On a spray drone, this part holds the lift-out tank, the plug-in battery and the rear legs to the frame. Datum: x aft, y right, z up from the lower frame plate's top face; mm.

- Frame plates 46 apart; M5 through-bolts at (−43, ±85), (−3, ±117.5), (63.5, ±129.5), (94, ±136.5).
- Tank, 24 kg full: shoulder at z 62; sump x −63 to 77, y ±97, varying 1 %. M16 × 1.5 latch plunger, right side, x 24, z −35, bears 800 N.
- Battery, 8.5 kg: x 86 to 170; its 233-wide head rests at z 13 over side grooves, x 110 to 150, floors at y ±105. Key groove in its back at y 40. M10 × 1 plunger, right side, x 114, z 28.
- Battery socket: screws at (185, ±44), z 41.
- Battery leads, 6.5 thick, one on each side: out through the front wall at y ±37, z 34, with their 12-wide lugs on; a 3 mm data lead goes with the right one. Cable ties hold them to the walls at (x, z) (−24, 34), (25, 34), (112, 55).
- Each rear leg: M5 at (x, z) (143, 22), (169, 22), (156, 46), (161, −20), on faces at y ±130; 1.2 kN up at its foot (284, ±218, −249).
- Wet, outdoors; landings 10 g; 500 a year.

One piece must guide two heavy loads and carry two legs, so I mould it in PA6-GF30. The mould parts level with the lower plate. From there the 4.2 mm walls taper 0.6° up and down.

The battery rests on six ribs. At 10 g that is 834 N on about 6 × 34 mm², or 4 MPa. Sloping ribs lead it in and leave 0.5 mm play. A rib in its key groove stops it if it is turned round.

The sump's guide ribs leave 2 mm, because the tank varies by 1 %. A tab below the right wall carries the tank's plunger between two of these ribs, which also keep its nut from turning.

Eight bosses stand between the plates. Their 8 mm holes, like those for the leg bolts, take metal sleeves, so that preload does not creep away in the nylon. A core splits each boss's neck into two ribs and avoids a thick lump.

CAD program (CadQuery, mm):

```python
"""Cradle. Here z counts from the ground: the brief's datum, the lower plate's top face, is at GAP_Z = 249. x and y are the brief's."""

import math
import cadquery as cq

SIDES = (1, -1)  # right, left
ARM_Z = 272
FRAME_GAP = 46
GAP_Z = ARM_Z - FRAME_GAP / 2
UPPER_Z = GAP_Z + FRAME_GAP
LIMITER_D = 8
CRADLE_PLAN = [(-66, 0), (-66, 46), (-8, 107), (54, 107), (76, 126), (180, 126), (196, 106), (196, 0)]  # inside, at the parting
CRADLE_WALL, CRADLE_DRAFT, CRADLE_SKIRT, CRADLE_RIB, CRADLE_LEDGE = 4.2, 0.6, 215, 3.4, 262
CRADLE_SIDE = [(-80, 246), (-30, 246), (10, CRADLE_SKIRT), (166, CRADLE_SKIRT), (205, 244), (205, 294), (196, 298), (186, 312), (125, 322), (92, 330), (74, 330), (68, 304), (44, 304), (40, 311), (-80, 311)]
CRADLE_BOSSES = [((-43, 85), -44), ((-3, 117.5), -90), ((63.5, 129.5), -50), ((94, 136.5), -90)]  # place, and the way to the wall
CRADLE_BOSS_D, CRADLE_NECK, CRADLE_NECK_CORE = 15, 11, 3.2  # a core splits each boss's neck into two ribs
CRADLE_CROSS_X, CRADLE_GUIDE_X, CRADLE_SEAT_X, BATTERY_PLAY = (83.8, 172.2), 100, (123, 132, 141), 0.5
RAMP, RAMP_Y = (9, 22), 100  # lead-in for the battery on all four sides: reach and height
KEY_Y, KEY_DEEP = 40, 6  # a rib in a groove of the battery's back, which stops it if it is turned round
SUMP_GUIDE_X, SUMP_GUIDE_Y, SUMP_PLAY = (10, 38), 20, 2  # the play is 1 % of the rotomoulding's width
CRADLE_LEAD = (37, 283, 16)  # y, z, diameter: a battery lead passes with its lug on
CRADLE_TIES = [((-24, 90.2, 283), 46.4), ((25, 107, 283), 0), ((112, 126, 304), 0)]
TIE_SPAN = 14
LATCH_X = 114
LATCH_Z = 277
LATCH_D, CATCH_D = 10, 16
CATCH_X = sum(SUMP_GUIDE_X) / 2
CATCH_Z = 214
CATCH_FOOT = 198
SOCKET_X = 185
SOCKET_Y = 44
SOCKET_Z = 290
BATTERY_W, BATTERY_HEAD_W = 226, 233
BATTERY_GROOVE_DEEP = 8
SUMP_FRONT, SUMP_BACK, SUMP_Y = -63, 77, 97
LEG_SEAT_Y = CRADLE_PLAN[4][1] + CRADLE_WALL
REAR_LEG_BOLTS = [(143, 271), (169, 271), (156, 295), (161, 229)]


def pad(length, width, x, y, way=0, ahead=0):
    """A rectangle at the parting, turned to a way and moved ahead along it."""
    plane = cq.Workplane("XY", origin=(x, y, GAP_Z)).transformed(rotate=(0, 0, way))
    return plane.center(ahead, 0).rect(length, width).val()


def mirrored(half, radius):
    """The outline that a right half, from the centre line round to it again, makes with its mirror image."""
    half = [point for point in half if point[1]]
    points = [(x, -y, GAP_Z) for x, y in half] + [(x, y, GAP_Z) for x, y in half[::-1]]
    outline = cq.Wire.makePolygon(points, close=True)
    return outline.fillet2D(radius, outline.Vertices())


def drafted(outline, height, draft=CRADLE_DRAFT):
    """An outline drawn up from the parting (down, if height is negative), narrowing by the draft angle."""
    body = cq.Workplane("XY", origin=(0, 0, GAP_Z)).newObject([outline]).toPending().extrude(abs(height), taper=draft)
    if height < 0:
        body = body.mirror("XY", (0, 0, GAP_Z))
    return body.val()


def widened(outline, height):
    """An outline drawn up or down from the parting, widening by the cradle's draft."""
    far = outline.offset2D(abs(height) * math.tan(math.radians(CRADLE_DRAFT)))[0]
    return drafted(far, -height).translate(cq.Vector(0, 0, height))


def peg(x, y, d, z0, z1):
    """A drafted boss or core pin, d across at z0."""
    high = abs(z1 - z0)
    return cq.Solid.makeCone(d / 2, d / 2 - high * math.tan(math.radians(CRADLE_DRAFT)), high, cq.Vector(x, y, z0), cq.Vector(0, 0, math.copysign(1, z1 - z0)))


def hole(at, along, d, depth):
    return cq.Solid.makeCylinder(d / 2, depth, cq.Vector(*at), cq.Vector(*along))


def group(shapes):
    return cq.Workplane("XY").newObject(shapes)


def on_wall(z):
    """How far the cradle's side wall has thinned, on each face, at that height."""
    return abs(z - GAP_Z) * math.tan(math.radians(CRADLE_DRAFT))


CRADLE_BOLTS = [(x, side * y) for (x, y), _ in CRADLE_BOSSES for side in SIDES]
LEAD_TIES = [
    cq.Location(cq.Vector(x, side * y, z), cq.Vector(0, 0, 1), 90 - 90 * side + side * turn)
    * cq.Location(cq.Vector(0, CRADLE_WALL - on_wall(z - TIE_SPAN / 2), 0))
    for (x, y, z), turn in CRADLE_TIES
    for side in SIDES
]
CRADLE_HOLES = [
    *[hole((x, side * LEG_SEAT_Y, z), (0, -side, 0), LIMITER_D, CRADLE_WALL + 1) for x, z in REAR_LEG_BOLTS for side in SIDES],
    *[hole((x, y, UPPER_Z), (0, 0, -1), LIMITER_D, FRAME_GAP + 1) for x, y in CRADLE_BOLTS],
    *[hole((CRADLE_PLAN[0][0] - CRADLE_WALL, side * CRADLE_LEAD[0], CRADLE_LEAD[1]), (1, 0, 0), CRADLE_LEAD[2], CRADLE_WALL + 4) for side in SIDES],
    *[hole((0, 0.2, end * TIE_SPAN / 2), (0, -1, 0), 4.2, CRADLE_WALL + 1).moved(tie) for tie in LEAD_TIES for end in SIDES],
    hole((CATCH_X, CRADLE_PLAN[2][1] + CRADLE_WALL, CATCH_Z), (0, -1, 0), CATCH_D + 0.2, CRADLE_WALL + 1),
    hole((LATCH_X, LEG_SEAT_Y, LATCH_Z), (0, -1, 0), LATCH_D + 0.2, CRADLE_WALL + 1),
]


def both_ways(outline, top):
    """A wall of the cradle, drafted up and down from the parting."""
    return [drafted(outline, z - GAP_Z) for z in (top, CRADLE_SKIRT - 1)]


def ramp(at, way, length):
    """A rib that faces the battery at a point and runs away from it, sloping up from the ledge."""
    reach, high = RAMP
    slope = high / reach
    upper, lower = both_ways(pad(length, CRADLE_RIB, length / 2, 0), CRADLE_LEDGE + high)
    below = (
        cq.Workplane("XZ")
        .polyline([(-1, 200), (length + 1, 200), (length + 1, CRADLE_LEDGE + slope * (length + 1)), (-1, CRADLE_LEDGE - slope)])
        .close()
        .extrude(CRADLE_RIB, both=True)
    )
    rib = group([upper]).union(group([lower])).intersect(below)
    return rib.rotate((0, 0, 0), (0, 0, 1), way).translate((*at, 0)).val()


def cradle_blank():
    inside = mirrored(CRADLE_PLAN, 6)
    outside = inside.offset2D(CRADLE_WALL)[0]
    wall, seat, step = CRADLE_PLAN[4][1] + 2, BATTERY_W / 2 - BATTERY_GROOVE_DEEP + BATTERY_PLAY, BATTERY_HEAD_W / 2 + BATTERY_PLAY
    ribs = [pad(CRADLE_RIB, 2 * wall, x, 0) for x in CRADLE_CROSS_X]
    ribs += [pad(CRADLE_RIB, wall - seat, x, side * (seat + wall) / 2) for x in CRADLE_SEAT_X for side in SIDES]
    ribs += [pad(CRADLE_RIB, 10, x, side * (SUMP_Y + SUMP_PLAY + 5)) for x in SUMP_GUIDE_X for side in SIDES]
    ribs += [pad(KEY_DEEP + 1, CRADLE_RIB, CRADLE_CROSS_X[1] - (KEY_DEEP + 1) / 2, KEY_Y)]
    ribs += [pad(4, CRADLE_RIB, x + end * (SUMP_PLAY + 2), side * SUMP_GUIDE_Y) for x, end in ((SUMP_FRONT, -1), (SUMP_BACK, 1)) for side in SIDES]
    ramps = [
        ramp((x, side * y), way, length)
        for side in SIDES
        for x, y, way, length in (
            (CRADLE_GUIDE_X, step, 90 * side, wall - step),
            (CRADLE_CROSS_X[0] + 1, RAMP_Y, 180, RAMP[0]),
            (CRADLE_CROSS_X[1] - 1, RAMP_Y, 0, RAMP[0]),
        )
    ]
    bosses = [(x, side * y, side * way) for (x, y), way in CRADLE_BOSSES for side in SIDES]
    tab = [
        pad(SUMP_GUIDE_X[1] - SUMP_GUIDE_X[0] + CRADLE_RIB, CRADLE_WALL, CATCH_X, CRADLE_PLAN[2][1] + CRADLE_WALL / 2),
        *[pad(CRADLE_RIB, 10, x, SUMP_Y + SUMP_PLAY + 5) for x in SUMP_GUIDE_X],
    ]
    shelf_x = (CRADLE_CROSS_X[1], CRADLE_PLAN[-1][0] + 1)
    shelf = pad(shelf_x[1] - shelf_x[0], 2 * 104, sum(shelf_x) / 2, 0)
    side_view = cq.Workplane("XZ").polyline(CRADLE_SIDE).close().extrude(200, both=True)

    upper, lower = both_ways(outside, 331)
    cradle = group([upper]).union(group([lower]))
    cradle = cradle.cut(group([widened(inside, z - GAP_Z) for z in (331, CRADLE_SKIRT - 1)]))
    cradle = cradle.union(group([half for rib in ribs for half in both_ways(rib, CRADLE_LEDGE)]))
    cradle = cradle.union(group(ramps))
    cradle = cradle.intersect(side_view)
    cradle = cradle.union(group([drafted(shelf, 3, 1)]))
    cradle = cradle.union(group([drafted(outline, CATCH_FOOT - GAP_Z) for outline in tab]))

    # frame bosses and their necks
    cradle = cradle.union(group(
        [peg(x, y, CRADLE_BOSS_D, GAP_Z, UPPER_Z) for x, y in CRADLE_BOLTS]
        + [drafted(pad(5, CRADLE_NECK, x, y, way, 5.5), FRAME_GAP - 1) for x, y, way in bosses]
    ))
    cradle = cradle.cut(group([peg(x, y, LIMITER_D - 0.5, UPPER_Z, GAP_Z) for x, y in CRADLE_BOLTS]))
    cradle = cradle.cut(group([
        drafted(pad(6.4, CRADLE_NECK_CORE, x, y, way, 3), -FRAME_GAP).translate(cq.Vector(0, 0, FRAME_GAP))
        for x, y, way in bosses
    ]))

    # socket bosses
    cradle = cradle.union(group([peg(SOCKET_X, side * SOCKET_Y, 10, GAP_Z, SOCKET_Z) for side in SIDES]))
    return cradle.cut(group([
        peg(SOCKET_X, side * SOCKET_Y, d, *span)
        for side in SIDES
        for d, span in ((3.5, (SOCKET_Z, SOCKET_Z - 15)), (5, (GAP_Z, SOCKET_Z - 18)))
    ]))


result = cradle_blank().cut(group(CRADLE_HOLES))
```
